A rail cart trails a 20 mm supply cable in a floor trough, and this guide leads the cable from the trough up to the cart. Taking as datum the point where the cable's two straight lines meet, 26 mm above the hall floor, one line runs level along the trough and the other rises at 45 degrees toward the cart. The trough is 54 mm wide inside, with its inner floor 3 mm above the hall's. A support plate on the cart holds the guide from 50 mm up the slope, and a cable clamp begins at 125 mm. The reel pulls with 200 N, the cable may not bend tighter than 70 mm, and the wheels let the cart wander 2 mm to each side. Both mouths take plastic bushes with a 24 mm bore. Twelve a year.

One bent tube guides the cable on all sides, so it can neither climb out of the trough nor hang free. I take 36 x 3 mm round tube in S235: the 30 mm bore leaves room for the cable and for bushes that cover the cut edges.

In the trough it has 9 mm to each wall and 5 mm underneath, more than the cart's 2 mm of wander. The bend follows a 90 mm centre radius, gentler than the cable's 70 mm limit and 2.5 times the tube's diameter, which a tube bender manages without creasing.

A straight leg of 75 mm follows at each end. They give the bender something to grip, and the upper one gives the support plate a straight side to weld to. That leg ends 112 mm up the slope, which leaves space for its bush before the clamp. Turning a 200 N pull through 45 degrees presses on the tube with only about 150 N.

The model, in FreeCAD:

```python
"""Tow tube."""

import math

import FreeCAD as App
import Part
from FreeCAD import Vector

TOW_D = 36
TOW_WALL = 3
TOW_R = 90
TOW_LEG = 75
TOW_SLOPE = 45
TOW_REACH = TOW_LEG + TOW_R * math.tan(math.radians(TOW_SLOPE / 2))

Z_AXIS = Vector(0, 0, 1)


def polar(length, angle):
    return App.Rotation(Z_AXIS, angle).multVec(Vector(length, 0, 0))


def disc(radius, centre, normal):
    return Part.Face(Part.Wire(Part.makeCircle(radius, centre, normal)))


def make_tow_tube():
    """Its legs' centre lines meet at the origin; y is up."""
    start = Vector(-TOW_REACH, 0, 0)
    along = Vector(1, 0, 0)
    outer = disc(TOW_D / 2, start, along)
    inner = disc(TOW_D / 2 - TOW_WALL, start, along)
    ring = outer.cut(inner).Faces[0]

    leg = Vector(TOW_LEG, 0, 0)
    bend_ring = ring.translated(leg)
    bend_centre = start + leg + Vector(0, TOW_R, 0)
    slope_ring = bend_ring.rotated(bend_centre, Z_AXIS, TOW_SLOPE)

    level_leg = ring.extrude(leg)
    bend = bend_ring.revolve(bend_centre, Z_AXIS, TOW_SLOPE)
    sloping_leg = slope_ring.extrude(polar(TOW_LEG, TOW_SLOPE))
    return level_leg.fuse([bend, sloping_leg]).removeSplitter()


result = make_tow_tube()
Part.show(result)
```
